An upright linear actuator raises a marker on our robot. Its foot is pinned, and your part steadies the barrel higher up against a sloping 6061 rail.

Set the datum on the barrel's axis, 114 mm above the foot pin. The barrel is 33 mm in diameter. The rail's flat outer face stands 22 mm to the left of the axis. Because the rail leans back, it lies entirely behind the barrel here: from 35 to 95 mm behind the axis at datum height, and 10 mm further back for each 16 mm of height. A separate cap closes round the barrel's right half; its two M5 x 35 screws sit 8 mm above the datum, 23 mm before and behind the axis, their heads 22 mm to the right of it.

With the marker up, a 3 g bump puts about 105 N on the barrel. The actuator must come out for service. We build one a year.

The rail isn't beside the barrel but behind it, so the part has to reach back to find something to hold. I mill it from 6061 bar, 16 mm thick, so that it can be welded to the rail.

The front is a block 58 mm long with half of the 33 mm bore. From there a tail runs back to 92 mm behind the axis. At the bottom it lies on the rail from 35 to 92 mm, and at the top from 45 to 92, which gives long welds. It tapers from 21.5 mm at the block to 10 mm at its end, as the bending falls off. At the rail's edge, which lies furthest back at the part's top, 105 N x 45 mm is only 4.7 N m.

The split face stops 0.5 mm short of the axis, so that the cap pulls onto the barrel before the faces meet. Two M5 threads, 14 mm deep, take its screws.

CAD program (CadQuery, mm):

```python
"""Mast saddle. The origin is the datum on the barrel's axis, with X to the right, Y rearward and Z up. Welded to the rail at -X, it holds one half of the actuator's barrel."""

import cadquery as cq

PITCH = {3: 0.5, 4: 0.7, 5: 0.8, 6: 1, 8: 1.25, 12: 1.75}
BARREL_D = 33
CLEVIS_H = 22
SADDLE_T = 16
SADDLE_W = 58
SADDLE_REACH = 92
SADDLE_TAIL = 10
SADDLE_SCREWS = 46
SADDLE_GAP = 1


def tapped(places, d, depth):
    """A blind thread down from the current places, drilled three pitches deeper."""
    return places.cboreHole(round(d - PITCH[d], 1), d, depth, depth + 3 * PITCH[d])


face, half = -SADDLE_GAP / 2, SADDLE_W / 2
saddle = (
    cq.Workplane("XY")
    .polyline([(-CLEVIS_H, -half), (face, -half), (face, half), (SADDLE_TAIL - CLEVIS_H, SADDLE_REACH), (-CLEVIS_H, SADDLE_REACH)])
    .close()
    .extrude(SADDLE_T)
    .edges("|Z")
    .edges("<Y or >Y")
    .fillet(1.5)
    .cut(cq.Workplane("XY").circle(BARREL_D / 2).extrude(SADDLE_T))
)
screws = saddle.copyWorkplane(cq.Workplane("YZ", origin=(face, 0, SADDLE_T / 2))).pushPoints(
    [(k * SADDLE_SCREWS / 2, 0) for k in (-1, 1)]
)
saddle = tapped(screws, 5, 14)

result = saddle
```
